- Fills the air intake in the nose of a toy car, between the bonnet's lip and the splitter.
- Datum: midway between two upright 2 mm screws at x = ±5.5, on the lower clamping face; y rearward, z up.
- Each screw draws two round 4.4 mm bosses together. Their faces are at z = 0 and 1.55.
- The lip's underside is at z = 3.4 in the middle and about 9 at the sides. The lamp pods begin at x = ±28.8. The splitter's top is at z = -2.9, and the floor at -9.4.
- The piece is put in from below, before the screws.
- Children can reach it: 50 N of pull to the front.
- 200,000 a year.

The nose screws are there already, so the grille gets no fastening of its own: they clamp a tab, 18 mm wide and 1.5 mm thick at its rear edge. From the tab a bar 4 mm deep sweeps back to x = ±28.4, just inside the pods. Slanted fins and two short struts divide the intake. The fins' inner corners lie at x = ±7.4, y = -1.5, which clears the upper bosses by 0.2 mm; at y = -1 they would cut 0.07 mm into them.

I mould it in ABS and draw it to the front. The bar and tab grow thicker to the rear for that. The screw slots are open at the rear and widen from 2.3 to 2.6 mm, so they need no slide.

The price of open slots is that they leave only friction against a pull. At a friction of 0.25 on both faces, each screw must clamp with 50 / (4 x 0.25) = 50 N if the pull is in the middle. But a child pulls at a fin, whose tip is at x = ±14.8. The tab then turns about the far screw, and the near one must hold 50 x (14.8 + 5.5) / 11 = 92 N, for which it must clamp with 92 / (2 x 0.25) = 185 N. I can't rely on a 2 mm screw in ABS for that, and the tab has about 0.1 mm of play before the bosses close on it.

So the tab carries a T that catches behind the upper bosses. Its stem, 6 mm wide, runs back between them. Its crosspiece reaches to x = ±6.6, from y = 2.4 to 6.4 and up to z = 3.2, and meets the bosses after 0.2 mm. The near boss bears on an arm 1.25 mm outside its root, and bends it with 92 x 1.25 / (1.5 x 4² / 6) = 29 MPa; ABS yields at about 40. A plain ridge between the slots could reach only to x = ±4.2, with 0.9 mm of it behind each boss: 92 N on 0.9 x 1.65 mm is 62 MPa. The slots run on under the arms, and the arms end before the fins begin, so the T needs no slide; across the whole tab it would stand behind the fins and need one. The bonnet's boss bears the same 92 N. The pull has to be tested at a fin.

CAD program (build123d, mm):

```python
"""Grille: the brief's datum is at (0, -85, 9.35) here, and the axes point the same way."""

import math
from build123d import *

DRAFT = 1.0
NOSE_SCREW, GRILLE_Z = (5.5, -85.0), (9.4, 10.9)
GRILLE_BAR = [(0, -93.4, 9.4), (8.5, -89.6, 9.4), (20, -82.6, 10.8), (28.4, -77.7, 12.5)]
FIN = [(7.6, -90.4, 12.1), (8.9, -90.3, 12.3), (14.2, -92.7, 5.2), (15.4, -92.6, 5.2), (7.4, -86.5, 12), (9.2, -86, 12.4), (21.4, -83, 9.4), (20.6, -82, 11.4), (19.4, -81.6, 9.2), (20, -78.8, 11.3), (8.5, -85.8, 9.8)]
PLAN = Plane.XY
FRONT = Plane.XZ


def xy(point):
    return point.real, point.imag


def inset(points, by, closed=True):
    """The outline moved to its left by so much; a closed one moves inward."""
    p = [complex(*q) for q in points]
    if closed and sum((a.conjugate() * b).imag for a, b in zip(p, p[1:] + p[:1])) < 0:
        by = -by
    normals = [1j * (b - a) / abs(b - a) for a, b in zip(p, p[1:] + p[:1] if closed else p[1:])]
    pairs = zip(normals[-1:] + normals, normals) if closed else zip(normals[:1] + normals, normals + normals[-1:])
    return [xy(q + by * (m + n) / (1 + (m.conjugate() * n).real)) for q, (m, n) in zip(p, pairs)]


def prism(points, start, end, plane=PLAN, draft=DRAFT):
    """An outline drawn from start to end, growing smaller by its draft."""
    far = inset(points, abs(end - start) * math.tan(math.radians(draft)))
    wires = [Wire.make_polygon([plane.from_local_coords((*p, at)) for p in ring]) for ring, at in ((points, start), (far, end))]
    return Solid.make_loft(wires, True) if draft else Solid.extrude(Face(wires[0]), plane.z_dir * (end - start))


def block(u0, u1, v0, v1, start, end, plane=PLAN, draft=DRAFT):
    return prism([(u0, v0), (u1, v0), (u1, v1), (u0, v1)], start, end, plane, draft)


def facets(points):
    """A faceted block through these corners."""
    return ConvexPolyhedron(points, mode=Mode.PRIVATE).solid()


def both(*solids):
    return [*solids, *(s.mirror(Plane.YZ) for s in solids)]


def join(*solids):
    add(list(solids))


def cut(*solids):
    add(list(solids), mode=Mode.SUBTRACT)


low, high = GRILLE_Z
with BuildPart() as grille:
    for (x0, y0, z0), (x1, y1, z1) in zip(GRILLE_BAR, GRILLE_BAR[1:]):
        join(*both(facets([(x - 0.03 * depth * (x > 25), y + depth, z + rise + way * 0.015 * (y + depth + 94)) for x, y, z in ((x0, y0, z0), (x1, y1, z1)) for depth in (0, 4) for rise, way in ((0.15, -1), (1.35, 1))])))
    join(*both(facets(FIN)))
    join(*both(block(21, 23.6, 11.5, 15, 78.2, 81, FRONT, 0)))  # struts of the upper intake
    join(block(-9, 9, low, high, -NOSE_SCREW[1] - 2.6, 89.7, FRONT, 0.55))  # the tab that the nose screws clamp
    join(block(-6.6, 6.6, low - 0.05, high + 1.65, -NOSE_SCREW[1] - 6.4, -NOSE_SCREW[1] - 2.4, FRONT, 0.55))  # the crosspiece that catches behind the upper bosses
    join(block(-3, 3, low + 0.5, high + 1.55, -NOSE_SCREW[1] - 6, 88.5, FRONT, 0.55))  # its stem between them
    x, y = NOSE_SCREW
    cut(*both(block(x - 1.3, x + 1.3, low - 1, high + 0.2, -y - 7, -y + 1.2, FRONT)))  # the screw slots, open to the rear under the crosspiece's arms

result = grille.part
```
